At each end of a servo rotor we need a ring that closes off the magnets and lets us correct the balance. That is 6,000 rings a year.

Taking the core's end face as datum: the shaft's seat is 48.06 mm in diameter and extends 14 mm beyond the core at the rear. At the front a 54 mm shaft collar backs the ring and can be placed up to 10 mm from the core. The core is 84 mm across; small pegs stand 0.25 mm out of its face, all within a 60 mm circle. Magnets lie round the core from 84 to 98 mm diameter, and their ends are 0.25 mm behind its face. The winding's insulator has a 101.5 mm bore.

The rotor turns at 2000 rpm and reaches 115 °C. The core's length varies by a sheet or two, and the rear ring must still touch it.

The ring overlaps the magnets' ends, so ordinary steel would short their flux. I use stainless 303, turned from hollow bar.

The bore is 47.98 mm, 0.08 mm tight on the shaft. At 115 °C the stainless has grown about 0.025 mm more than the shaft, so the ring still grips. It needs no shoulder at the rear: it is shrunk on wherever the core ends.

At 92 mm outside, it covers the inner 4 mm of the magnets and keeps almost 5 mm from the insulator. It is 8 mm thick. A relief 62 mm across and 0.5 mm deep clears the pegs, so the ring bears on flat sheet outside them.

Eight 6 mm holes on a 74 mm circle take the balancing weights, so nothing has to be drilled from the core.

The part in build123d (millimetres):

```python
"""Balance ring; z = 0 is the face away from the core, and the face at z = BALANCE_T lies on the core."""

from build123d import *

LEAD_IN = 0.5
CORE_BORE = 48
BALANCE_D, BALANCE_T, BALANCE_HOLES, BALANCE_HOLE_D, BALANCE_PCD = 92, 8, 8, 6, 74
BALANCE_BORE = CORE_BORE - 0.02  # shrunk on; at 115 C the stainless ring has lost 0.025 of its 0.08
BALANCE_RELIEF_D, BALANCE_RELIEF = 62, 0.5  # clears the last sheet's pegs


def half_section(*corners):
    """The section of a round piece; each corner is (diameter, z) or (diameter, z, radius)."""
    with BuildSketch(Plane.XZ) as section:
        Polygon(*[(c[0] / 2, c[1]) for c in corners], align=None)
        for d, z, radius in (c for c in corners if len(c) == 3):
            fillet(section.vertices().sort_by_distance((d / 2, z))[0], radius)
    return section.sketch


def sleeve_section(bore, outside, length, edge=LEAD_IN):
    e = 2 * edge
    return half_section((bore + e, 0), (outside - e, 0), (outside, edge), (outside, length - edge), (outside - e, length), (bore + e, length), (bore, length - edge), (bore, edge))


def balance_ring_bore():
    """From the face that lies on the core, as (diameter, z)."""
    floor = BALANCE_T - BALANCE_RELIEF
    return [(BALANCE_RELIEF_D, BALANCE_T), (BALANCE_RELIEF_D, floor), (BALANCE_BORE + 2 * LEAD_IN, floor), (BALANCE_BORE, floor - LEAD_IN)]


with BuildPart() as ring:
    revolve(sleeve_section(BALANCE_BORE, BALANCE_D, BALANCE_T), Axis.Z)
    revolve(half_section((0, BALANCE_T), *balance_ring_bore(), (0, BALANCE_T / 2)), Axis.Z, mode=Mode.SUBTRACT)
    with PolarLocations(BALANCE_PCD / 2, BALANCE_HOLES):  # take the balancing weights
        Hole(BALANCE_HOLE_D / 2)

result = ring.part
```
